We need a rib across the rear of a mower's rotor housing, to carry the hydraulic pipe posts and stop cables sliding off the slope.

Datum: machine centre x = 0, y rearward, z up. The roof falls rearward at 28° and passes y 470 at z 284; its rear corner is at y 486, z 276.

- Posts need a level seat at z 308: at x ±660 (40 wide, y 492 to 500) and at x 0 and ±560 (30 wide, y 502 to 510).
- Three 8 mm lugs at x 0 and ±640 rise from the rear wall and can support the seat from below.
- Cables lie on the roof between y 450 and 469.
- A 13 mm drain hose drops through at x -276, y 494.

Each outer post presses down with 150 N in a bump. This load acts at the pipes, behind the post's foot: at y 546 on the right post (x -660), which leans rearward, and at y 514 on the left one. Stay within x ±811, where the lashing eyes stand. Outdoors, wet. 30 a year.

The rib needs a level shelf and an upright face, so one folded angle does both. It is 4 mm S235, laser-cut and bent once at 4 mm inside radius, then welded to the roof.

The upright stands at y 470, just behind the cables, and is 24 mm high outside, so it forms a trough with the slope. The shelf runs back to y 522, which puts 12 mm of metal behind the rearmost posts. The lugs meet it from below.

The right post is the worse one: its 150 N acts about 72 mm from the upright. 10.8 N m on a 40 mm width of 4 mm plate is 101 MPa, even without a lug's help, and S235 yields at 235 MPa.

The length of 1580 mm covers the outer posts and stays 21 mm short of the lashing eyes. Six slots of 95 x 16 mm lie between the post seats; the one at x -290 passes the drain hose.

The model, in OpenSCAD:

```openscad
// Rear rib.

$fn = 96;

SIDES = [-1, 1];
BACK_SLOPE = 28;
BACK_TOP = [205, 425];
RIB_Y = 470;
RIB_TOP = 308;
RIB_END = 522;
RIB_HALF = 790;
RIB_T = 4;
RIB_SLOTS = [for (side = SIDES, x = [110, 290, 470]) [side * x, 494]];
RIB_SLOT_SIZE = [95, 16];
eps = 0.01;

function hood_z(y) = BACK_TOP[1] - (y - BACK_TOP[0]) * tan(BACK_SLOPE);

function arc(center, radius, from, to, steps = $fn / 4) =
    [for (k = [0:steps]) let (a = from + (to - from) * k / steps)
        center + radius * [cos(a), sin(a)]];

// The section of a sheet that rises from foot to corner and folds over to end, with inside radius bend.
module folded(foot, corner, end, thickness, bend) {
    center = corner + (bend + thickness) * [1, -1];
    polygon(concat(
        [[corner[0], foot]],
        arc(center, bend + thickness, 180, 90),
        [[end, corner[1]], [end, corner[1] - thickness]],
        arc(center, bend, 90, 180),
        [[corner[0] + thickness, foot]]
    ));
}

module slot(size) {
    hull()
        for (side = SIDES)
            translate([side * (size[0] - size[1]) / 2, 0])
                circle(d = size[1]);
}

module rib() {
    difference() {
        rotate([90, 0, 90])
            linear_extrude(2 * RIB_HALF, center = true)
                folded(hood_z(RIB_Y), [RIB_Y, RIB_TOP], RIB_END, RIB_T, RIB_T);
        for (p = RIB_SLOTS)
            translate([p[0], p[1], RIB_TOP - RIB_T - eps])
                linear_extrude(RIB_T + 2 * eps)
                    slot(RIB_SLOT_SIZE);
    }
}

rib();
```
